- Joins a drone's conical arm skin to the round spigot inside its root. A second joint, 163 mm further out, shares the work.
- Datum: the skin's root end, on the axis, positive outward.
- Skin: bore 136.6 mm at the datum, narrowing by 1.1 mm in each 25 mm; 1.2 mm thick.
- Spigot: 100.0 mm diameter from -22 mm outward; inward of that a shoulder of 101.6 mm.
- A fixed fairing with a 120 mm hole has its outer face at -7 mm. The arm flexes in it and needs 7 mm of room.
- A foam ring, 106 to 137 mm, is stuck on the joint's inner face at the datum.
- Load: 1,000 N of lift at the pod, 1,205 mm out, gives 6.4 kN across the axis here.
- Skin and spigot must be set in length and roll while adhesive cures.
- 240 a year; wet outdoors.

The joint has to bridge an 18 mm gap between two thin tubes and pass 6.4 kN across the axis. I turn it from thick 6061-T6 tube as a Z section. One flange is bonded on the spigot, one in the skin, and a 3 mm web joins them.

- Both flanges are 25 mm long. The inner one is 2.5 mm thick; the outer one is bored straight, and thins from 3.0 mm at the web to 2.5 mm at its end. On the spigot the bearing pressure is 6,400 / (100 × 25) = 2.6 MPa, which is low for epoxy.
- The outer flange is turned to the skin's taper, and 0.2 mm is left for glue on the diameter inside and on the radius outside.
- The inner flange points inward and stops on the spigot's shoulder. It is only 105 mm across, so it keeps 7 mm of room in the fairing's hole.
- The web's flat face takes the foam ring.
- Two 4 mm holes in the underside, one in each flange, take index pins that hold length and roll during curing.

CAD program (build123d, mm):

```python
"""Root rib. z runs outward from the inner flange's free end, 22 mm inward of the skin's root end; x points down.
s also runs outward along the arm, and is -1068 at the skin's root end."""

import math
from build123d import *

ROTOR_R = 1900
DIHEDRAL = 4.5
BOND = 0.2  # glue line
SLEEVE_X = -140
TIP_BOND = 60
MOUTH_R = ROTOR_R + SLEEVE_X
ARM_L, ARM_ROOT_D, ARM_TIP_D, ARM_T, ARM_TIP_S = 1076, 139, 92, 1.2, 8
ARM_ROOT_S = ARM_TIP_S - ARM_L
SPIGOT_D = 100
SPIGOT_L = 720
RIB_FLANGE = 25
RIB_WALL = 2.5
RIB_WEB = 3
RIB_STEP, INDEX_D, INDEX_L = RIB_FLANGE - RIB_WEB, 4, 5
HUB_R = 220
SIN, COS, TAN = (f(math.radians(DIHEDRAL)) for f in (math.sin, math.cos, math.tan))
HUB_S = (HUB_R - MOUTH_R) / COS
SOCKET_L = 160
SPIGOT_S = HUB_S - SOCKET_L / 2
RIB_S = (ARM_ROOT_S - RIB_STEP, SPIGOT_S + SPIGOT_L - RIB_STEP)


def polar(r, angle, across=0):
    c, s = math.cos(math.radians(angle)), math.sin(math.radians(angle))
    return r * c - across * s, r * s + across * c


def half_section(outside, inside):
    """The half section of a turned piece; both lists are (radius, z) with z rising."""
    return Face(Wire.make_polygon([(r, 0, z) for r, z in outside + inside[::-1]]))


def bore(d, start, way, depth):
    return Solid.make_cylinder(d / 2, depth, Plane(start, z_dir=way))


def arm_radius(s):
    return (ARM_TIP_D + (ARM_ROOT_D - ARM_TIP_D) * (ARM_TIP_S - s) / ARM_L) / 2


def arm_seat(s):
    return arm_radius(s) - ARM_T - BOND


INDEX_SPIGOT = (RIB_S[0] + RIB_STEP / 2, (SPIGOT_D + BOND) / 2 + RIB_WALL)
INDEX_ROOT, INDEX_TIP = ((s, arm_radius(s)) for s in (ARM_ROOT_S + RIB_FLANGE / 2, ARM_TIP_S - TIP_BOND / 2))


def index_hole(pin, origin, angle=0):
    """In a piece whose origin lies at s = origin."""
    s, r = pin
    return INDEX_D, (*polar(r + 1, angle), s - origin), (*polar(-1, angle), 0), INDEX_L + 3


ROOT_RIB_INDEX = [index_hole(pin, RIB_S[0]) for pin in (INDEX_SPIGOT, INDEX_ROOT)]


def rib_section(s, lip=0):
    """A Z section: the inner flange is bonded on the spigot, the outer one in the arm. With lip above 0, a lip stops it on the spigot's end; this rib has none."""
    hole, end = (SPIGOT_D + BOND) / 2, RIB_STEP + RIB_FLANGE
    skin, stop = arm_seat(s + end), [(hole, RIB_STEP), (hole - lip, RIB_STEP)] if lip else []
    return ([(hole + RIB_WALL, 0), (hole + RIB_WALL, RIB_STEP), (arm_seat(s + RIB_STEP), RIB_STEP), (skin, end)],
            [(hole + 0.3, 0), (hole, 0.3), *stop, (hole - lip, RIB_FLANGE), (skin - RIB_WALL, RIB_FLANGE), (skin - RIB_WALL, end)])


with BuildPart() as rib:
    revolve(half_section(*rib_section(RIB_S[0])), Axis.Z)
    add([bore(*hole) for hole in ROOT_RIB_INDEX], mode=Mode.SUBTRACT)

result = rib.part
```
